- Passes the drive of a pool robot from its output shaft to a ring of internal teeth in the front wheel.
- Ring: 45 teeth, module 2.25, pressure angle 25 degrees, in PP. Its axis is 37.125 mm from the shaft's. The shaft must turn 3.75 times per wheel turn.
- Datum: end face of the shaft; distances run outward. The ring's teeth reach from -12 to +9 mm, where the wheel's web begins.
- Shaft: stainless hexagon, 11 mm across flats, from -11.3 to 0 mm. An M4 thread in its end takes a screw with a head 8 mm across and 3.1 mm high.
- Torque: 1.5 N m rated, 4.5 N m peak, at 96 rpm, reversing.
- Sand gets into the mesh, and there is no grease, only pool water.
- 60,000 a year.

The ratio fixes 12 teeth. At the peak, 4.5 N m on a pitch radius of 13.5 mm is 333 N. One tooth may take it all at its tip, in effect 4.85 mm above a root 17 mm wide and, halfway along, 3.14 mm thick. With sharp corners at the root, that gives 6 x 333 x 4.85 / (17 x 3.14²) = 58 MPa, close to the 65 MPa or so at which acetal yields, and a reversing load starts cracks in such corners. The corners of the roots therefore have a radius of 0.6 mm, which the ring's teeth clear. The weakest section is then 3.3 mm thick and 4.52 mm below the load: 6 x 333 x 4.52 / (17 x 3.3²) = 49 MPa at the peak, and a third of that, 16 MPa, at the rated torque. With its roots so rounded, acetal carries this, runs against PP without grease and needs no cutting after moulding.

The teeth are 0.2 mm thinner than standard, as a share of the backlash that lets sand through.

A hexagonal bore, 11.3 mm across flats and 11 mm deep, takes the torque both ways. Beyond it a 2.5 mm floor lies on the shaft's end, and the screw clamps that. Its head sinks into a 15 mm recess, so nothing reaches the wheel's web.

The plastic between hexagon and teeth would be thick, and would sink as it cools. Six pockets, one behind each flat, thin it out.

CAD program (CadQuery, mm):

```python
"""Drive pinion. z = 0 is its inner face, 11 mm inboard of the shaft's end face; z points outward."""

import math
import cadquery as cq

DRAFT = 0.6  # degrees, on every wall along a mould's pull
SLOPE = math.tan(math.radians(DRAFT))
WALL = 2.5
MODULE = 2.25
PRESSURE_ANGLE = 25
PINION_TEETH = 12
BACKLASH = 0.4
PINION_W = 17
DRIVE_HEX = 11
HEX_L = 11
ROOT_R = 0.6  # in the corners of the tooth roots, against cracks


def polar(radius, degrees):
    return radius * math.cos(math.radians(degrees)), radius * math.sin(math.radians(degrees))


def slab(length, width, radius, root, tip):
    """A rounded block that narrows by the draft from its root to its tip."""
    less = abs(tip - root) * SLOPE
    wide = cq.Sketch().rect(length, width).vertices().fillet(radius).reset()
    narrow = cq.Sketch().rect(length - 2 * less, width - 2 * less).vertices().fillet(radius - less).reset()
    return (
        cq.Workplane("XY")
        .placeSketch(wide.moved(cq.Location((0, 0, root))), narrow.moved(cq.Location((0, 0, tip))))
        .loft(ruled=True)
    )


def hexagon(flats, root, tip):
    corner = flats / 2 / math.cos(math.radians(30))
    return (
        cq.Workplane("XY", origin=(0, 0, root))
        .polyline([polar(corner, 60 * k) for k in range(6)])
        .close()
        .extrude(tip - root, taper=DRAFT)
    )


def gear(teeth, tip, root, thicker, z0, z1):
    """Involute teeth that narrow by the draft from z0 to z1. tip and root are in modules from the pitch circle."""
    pitch = MODULE * teeth / 2
    base = pitch * math.cos(math.radians(PRESSURE_ANGLE))

    def involute(r):
        a = math.acos(min(base / r, 1))
        return math.tan(a) - a

    def section(z, less):
        radii = [pitch - root * MODULE + (root + tip) * MODULE * k / 4 - less for k in range(5)]
        half = [
            math.degrees((math.pi * MODULE / 2 + thicker - 2 * less) / (2 * pitch) + involute(pitch) - involute(r + less))
            for r in radii
        ]
        edges = []
        for k in range(teeth):
            middle = k * 360 / teeth
            up = [cq.Vector(*polar(r, middle - a), z) for r, a in zip(radii, half)]
            down = [cq.Vector(*polar(r, middle + a), z) for r, a in zip(radii, half)]
            after = cq.Vector(*polar(radii[0], middle + 360 / teeth - half[0]), z)
            edges += [
                cq.Edge.makeSpline(up, parameters=list(range(5))),
                cq.Edge.makeLine(up[-1], down[-1]),
                cq.Edge.makeSpline(down[::-1], parameters=list(range(5))),
                cq.Edge.makeLine(down[0], after),
            ]
        return cq.Wire.assembleEdges(edges)

    return cq.Solid.makeLoft([section(z0, 0), section(z1, abs(z1 - z0) * SLOPE)], True)


def at_root(edge):
    at = edge.Center()
    return 1 < at.z < PINION_W - 1 and math.hypot(at.x, at.y) < MODULE * PINION_TEETH / 2


def make_drive_pinion():
    part = cq.Workplane(obj=gear(PINION_TEETH, 1, 1.2, -BACKLASH / 2, 0, PINION_W))
    part = part.edges().filter(at_root).fillet(ROOT_R)

    part = part.cut(hexagon(DRIVE_HEX + 0.3, 0, HEX_L))

    core = slab(1.8, 3.4, 0.8, 0, HEX_L - 1).val()
    cores = cq.Workplane("XY").polarArray(8.4, 30, 360, 6).eachpoint(lambda place: core.moved(place))
    part = part.cut(cores)  # cores the wall behind each flat

    # the recess in the outer face, and the screw's hole with a lead-in at its mouth
    floor = HEX_L + WALL
    bore = (
        cq.Workplane("XZ")
        .polyline([
            (0, PINION_W),
            (15 / 2, PINION_W),
            (15 / 2 - (PINION_W - floor) * SLOPE, floor),
            (4.5 / 2 + 0.2, floor),
            (4.5 / 2, floor - 0.2),
            (4.5 / 2, HEX_L),
            (0, HEX_L),
        ])
        .close()
        .revolve(360, (0, 0), (0, 1))
    )
    return part.cut(bore)


result = make_drive_pinion()
```
